The closing member of a full bore valve turns 90° about a shaft axis square to the pipe. Distances are from the point where the axes cross.

- Pipe bore: 101.6 mm, to be matched when open.
- Two soft seats, dished to 78 mm radius, touch between 106 and 113 mm diameter round the pipe axis.
- Two bushes of 50 mm bore on the shaft axis, from 59.7 to 79.7 mm on each side. A 1.5 mm washer lies inside each, against a plate face at 59.7 mm.
- Shaft end: oblong 33.9 × 23.9 mm, corners R4.5, reaching in to 52 mm, long side along the port; the radius at its root begins at 79.5 mm. Torque up to 1,060 N·m if jammed.
- Line pressure pushes the shut ball along the pipe with 54.7 kN, shared by the bushes.
- Corrosive liquid; the seats must not be scratched.
- 400 a year.

Ball and trunnions are one 316 casting, so that sphere and bearings can be turned and ground on one axis. Hard chrome gives the seats and bushes a smooth, wear-resistant face.

The sphere is 156 mm across with flats at 58 mm. The flats have little choice: the seats touch out to 56.5 mm, and plate and washer leave 58.2 mm. Port edges are rounded R1 so they do not cut the seats.

Trunnions are 49.9 mm and end at 79 mm. Each takes 27.3 kN about 11 mm from its root. With the socket cut away that bends it to about 30 MPa.

The drive is a milled 34 × 24 mm socket through one trunnion. It leaves 5.9 mm of wall at its corners and opens into the port; the shaft end stops 1.2 mm short of the flow.

The model, in CadQuery:

```python
"""Ball."""

import math

import cadquery as cq

PLAY = 0.05  # off the shaft of a running or slip fit
BORE = 101.6
BALL_R, BALL_FLAT, PORT_EDGE, TRUNNION_D, TRUNNION_END = 78, 58, 1, 50, 79
DRIVE_L = 34
DRIVE_W = 24
DRIVE_CORNER = 4.5

# Centre of the port edge's rounding, and where it meets the sphere
edge_y = BORE / 2 + PORT_EDGE
edge_x = math.sqrt((BALL_R - PORT_EDGE) ** 2 - edge_y**2)
scale = BALL_R / (BALL_R - PORT_EDGE)
sphere_x, sphere_y = edge_x * scale, edge_y * scale

ball = (
    cq.Workplane("XY")
    .moveTo(-edge_x, BORE / 2)
    .lineTo(edge_x, BORE / 2)
    .tangentArcPoint((sphere_x, sphere_y), relative=False)
    .threePointArc((0, BALL_R), (-sphere_x, sphere_y))
    .tangentArcPoint((-edge_x, BORE / 2), relative=False)
    .close()
    .revolve(360, (0, 0, 0), (1, 0, 0))
    .intersect(cq.Workplane("XY").box(3 * BALL_R, 3 * BALL_R, 2 * BALL_FLAT))
)

trunnion = (
    cq.Workplane("XY", origin=(0, 0, BALL_FLAT))
    .circle(TRUNNION_D / 2 - PLAY)
    .extrude(TRUNNION_END - BALL_FLAT)
    .faces(">Z")
    .chamfer(1)
)

drive = (
    cq.Workplane("XY")
    .rect(DRIVE_L, DRIVE_W)
    .extrude(TRUNNION_END)
    .edges("|Z")
    .fillet(DRIVE_CORNER)
)

result = ball.union(trunnion).union(trunnion.mirror("XY")).cut(drive)
```
